Each wheel axle of our crawler carries a gear that links it to the other axle on its side, through a row of idlers. Four a machine, 320 a year.

The idler next to it is module 1.5 with 35 teeth, 52.5 mm away, and both axles must turn at the same speed. Measured from the hull's flank, the idler's teeth stand from 1 to 11 mm out. The axle's seat is 18.02 mm in diameter and ends at a 25 mm collar 11 mm out; the gear goes on from the inner end. It has a seat for a 5 mm key, 3 mm deep. A 17 mm bore ball bearing lies flush with the flank, and its inner ring should be held by the gear.

Peak torque is 22 N m, reversing often, in grease. The case leaves a 29 mm radius round the axle.

Equal speed and a 52.5 mm centre distance fix 35 teeth of module 1.5, 55.5 mm over the tips. That leaves 1.25 mm to the case. Teeth are thinned by 0.12 mm for backlash.

Peak tooth force is 22 / 0.02625 = 838 N. On a 10 mm face that is about 150 MPa at the root, reversing. I use 42CrMo4, turned and hobbed, with the teeth induction hardened.

The 18 mm bore is ground after hardening, for a press fit of 0.02 mm. That gives roughly 98 MPa of pressure, and with friction of 0.12 it holds over 50 N m, more than twice the peak. The broached keyway is only a second line of defence. A 0.5 mm lead-in faces the collar, because that end goes onto the seat first.

On the hull side a 22 mm boss stands out 1 mm. It touches the bearing's inner ring and keeps the toothed disc off its outer ring and off the flank.

The model, in CadQuery:

```python
"""Axle gear. z points outward from the inner face of the teeth, 1 mm out from the hull's flank; HULL_X and GEAR_X count from the hull's middle plane."""

import math
import cadquery as cq

KEY = 5
KEY_OVER = 2.3
LEAD = 0.5  # lead-in chamfer
SLIP = 0.03  # play of the key, added to the keyway's width
HULL_X = 64
MODULE, TEETH, GEAR_W, BACKLASH = 1.5, 35, 10, 0.12
GEAR_X = HULL_X + 1
GEAR_SEAT = 18


def rad(angle):
    return math.radians(angle)


def polar(r, angle):
    return r * math.cos(rad(angle)), r * math.sin(rad(angle))


def flank_points(module, teeth, play, pressure=20):
    """(radius, half angle) up an involute flank, from the root to the tip."""
    pitch = module * teeth / 2
    base, root, tip = pitch * math.cos(rad(pressure)), pitch - 1.25 * module, pitch + module

    def involute(r):
        a = math.acos(min(base / r, 1))
        return math.tan(a) - a

    half = (module * math.pi / 2 - play) / (2 * pitch) + involute(pitch)
    radii = [root, base, (base + tip) / 2, tip]
    return [(r, math.degrees(half - involute(r))) for r in radii]


def gear_outline(module, teeth, play):
    """Involute teeth of 20 degrees, one of them on +x."""
    flank, step = flank_points(module, teeth, play), 360 / teeth
    root, root_angle = flank[0]
    tip = flank[-1][0]
    outline = cq.Workplane("XY").moveTo(*polar(root, -root_angle))
    for k in range(teeth):
        up, down = ([polar(r, k * step + way * a) for r, a in flank] for way in (-1, 1))
        outline = (
            outline.lineTo(*up[1])
            .threePointArc(up[2], up[3])
            .threePointArc(polar(tip, k * step), down[3])
            .threePointArc(down[2], down[1])
            .lineTo(*down[0])
            .threePointArc(polar(root, (k + 0.5) * step), polar(root, (k + 1) * step - root_angle))
        )
    return outline.close()


hub = HULL_X - GEAR_X
keyway = (
    cq.Workplane("XY", origin=(0, 0, hub))
    .box(GEAR_SEAT / 2 + KEY_OVER, KEY + SLIP, GEAR_W - hub, centered=(False, True, False))
)

result = (
    gear_outline(MODULE, TEETH, BACKLASH)
    .extrude(GEAR_W)
    .union(cq.Workplane("XY").circle(11).extrude(hub))
    .faces(">Z")
    .workplane(origin=(0, 0, GEAR_W))
    .cskHole(GEAR_SEAT, GEAR_SEAT + 2 * LEAD, 90)
    .cut(keyway)
)
```
